Five hand pipettes hang from a curved beam, and a robot takes them from its hollow side. This part is the beam's upper half.

1. A metal strip, 16 mm wide and 6 mm thick, carries the beam. It follows a 295 mm radius over 53°, and its round end reaches 8 mm further. Screws come up through it at 11.25°, 21.75°, 32.25°, 42.75° and 52.8°. The lower half meets this one at the strip's mid-plane.
2. The pipettes hang at 6° and every 10.5° after that.
3. A pipette weighs 150 g. Its handle is rounded, 30 mm wide. Its finger hook is 13 mm wide, and the hook's tip droops 4 mm.
4. The robot lifts a pipette by 5 mm, then draws it straight out. A knock must not shake one off.
5. Users touch it and wipe it with ethanol.

Build 150 a year.

Five seats on a curve would make a costly mould, even though it could open straight up and down. At 150 a year I sinter the shell in PA12 and paint it.

Each place has a flared notch that centres the 30 mm handle. Above it, the hook drops into a pocket 14 mm wide, 18 mm above the mid-plane. A lip at the front stands 4 mm above the pocket's floor: enough to hold a knocked pipette, and 1 mm less than the robot's lift. A raised saddle backs the hook up to 29 mm.

The beam is 41 mm wide with large rounded corners. Inside runs a channel, 18 mm wide and 14 mm high, which clears the strip by 1 mm a side. It can't be much wider, because only 1.5 mm is left behind each notch. The hook's floor keeps 4 mm above it.

Five 10 mm posts stand on the strip between and beyond the places, with 2.3 mm pilot holes for the screws.

The part in CadQuery (millimetres):

```python
"""Rack shell top. The mid-plane of the strip (the core) lies at z = -21; the arc starts at x = -5.5 and runs toward -x."""

import cadquery as cq

RACK_R, RACK_W, RACK_H, RACK_DROP, RACK_START, RACK_SWEEP, RACK_STEP = 295, 41, 39, 21, 5.5, 53, 10.5
RACK_PLACES = [6 + RACK_STEP * k for k in range(5)]
RACK_SCREWS = [min(a + RACK_STEP / 2, RACK_SWEEP - 0.2) for a in RACK_PLACES]
CORE_T = 6
HOOK_W, HOOK_FLOOR, HOOK_LIP, HOOK_WALL, NOTCH_Y = 14, 18, 22, 29, -10.5
CORNER_R = 17


def along_rack(angle):
    """A frame on the beam's curved centre line; -y is the side on which the pipettes hang."""
    return (
        cq.Location((-RACK_START, -RACK_R, -RACK_DROP))
        * cq.Location((0, 0, 0), (0, 0, 1), angle)
        * cq.Location((0, RACK_R, 0))
    )


def rack_point(angle, x, y):
    """The plan position of a point given in the frame at an angle."""
    return (along_rack(angle) * cq.Location((x, y, 0))).toTuple()[0][:2]


saddle = (
    cq.Workplane("XY")
    .placeSketch(
        cq.Sketch().rect(38, 30).vertices().fillet(6).moved(cq.Location((0, 3, 8))),
        cq.Sketch().rect(23, 14).vertices().fillet(4).moved(cq.Location((0, 11, HOOK_WALL))),
    )
    .loft()
    .faces(">Z")
    .edges()
    .fillet(1.5)
)

# takes the handle; the finger hook drops into a pocket behind a lip
pocket = (
    cq.Workplane("XY", origin=(0, NOTCH_Y, HOOK_FLOOR))
    .slot2D(2 * (7.5 - NOTCH_Y) + HOOK_W, HOOK_W, 90)
    .extrude(RACK_H)
)
notch = (
    cq.Workplane("XY", origin=(0, 0, -RACK_H))
    .polyline([(-24, -22), (24, -22), (13, -17), (8, NOTCH_Y), (-8, NOTCH_Y), (-13, -17)])
    .close()
    .extrude(2 * RACK_H)
    .edges("|Z").edges(">>Y[1]").fillet(9)
    .edges("|Z").edges(">Y").fillet(8)
    .union(pocket)
)

lip = (
    cq.Workplane("YZ")
    .polyline([(NOTCH_Y, 16), (NOTCH_Y + 4, 16), (NOTCH_Y + 4, HOOK_LIP), (NOTCH_Y, HOOK_LIP)])
    .close()
    .extrude(HOOK_W / 2, both=True)
    .edges("|X and >Z and >Y").fillet(1)
    .edges("|X and >Z and <Y").fillet(2.5)
)

# upper half of the rounded beam section
side, top = RACK_W / 2, RACK_H / 2
dome = (
    cq.Workplane("YZ")
    .lineTo(side, 0)
    .lineTo(side, top - CORNER_R)
    .tangentArcPoint((side - CORNER_R, top), relative=False)
    .lineTo(0, top)
    .close()
    .revolve(180, (0, 0, 0), (0, 1, 0))
)
beam = (
    cq.Workplane("YZ", origin=(-RACK_START, 0, -RACK_DROP))
    .moveTo(-side, 0)
    .lineTo(side, 0)
    .lineTo(side, top - CORNER_R)
    .tangentArcPoint((side - CORNER_R, top), relative=False)
    .lineTo(CORNER_R - side, top)
    .tangentArcPoint((-side, top - CORNER_R), relative=False)
    .close()
    .revolve(RACK_SWEEP, (-RACK_R, 0, 0), (-RACK_R, 1, 0))
    .union(dome.val().moved(along_rack(RACK_SWEEP)))
)

for angle in RACK_PLACES:
    place = along_rack(angle)
    beam = (
        beam.union(saddle.val().moved(place))
        .cut(notch.val().moved(place))
        .union(lip.val().moved(place))
    )

# curved channel for the core, with a round end inside the dome
start, end, half = -2, RACK_SWEEP + 0.5, 18 / 2
middle = (start + end) / 2
channel = (
    cq.Workplane("XY", origin=(0, 0, -RACK_DROP))
    .moveTo(*rack_point(start, 0, half))
    .threePointArc(rack_point(middle, 0, half), rack_point(end, 0, half))
    .threePointArc(rack_point(end, -half, 0), rack_point(end, 0, -half))
    .threePointArc(rack_point(middle, 0, -half), rack_point(start, 0, -half))
    .close()
    .extrude(14)
)
beam = beam.cut(channel)

# screw bosses with blind pilot holes
boss = (
    cq.Workplane("XY", origin=(0, 0, CORE_T / 2))
    .circle(10 / 2)
    .extrude(13)
    .faces("<Z")
    .workplane()
    .hole(2.3, 12 - CORE_T / 2)
)
for angle in RACK_SCREWS:
    beam = beam.union(boss.val().moved(along_rack(angle)))

result = beam
```
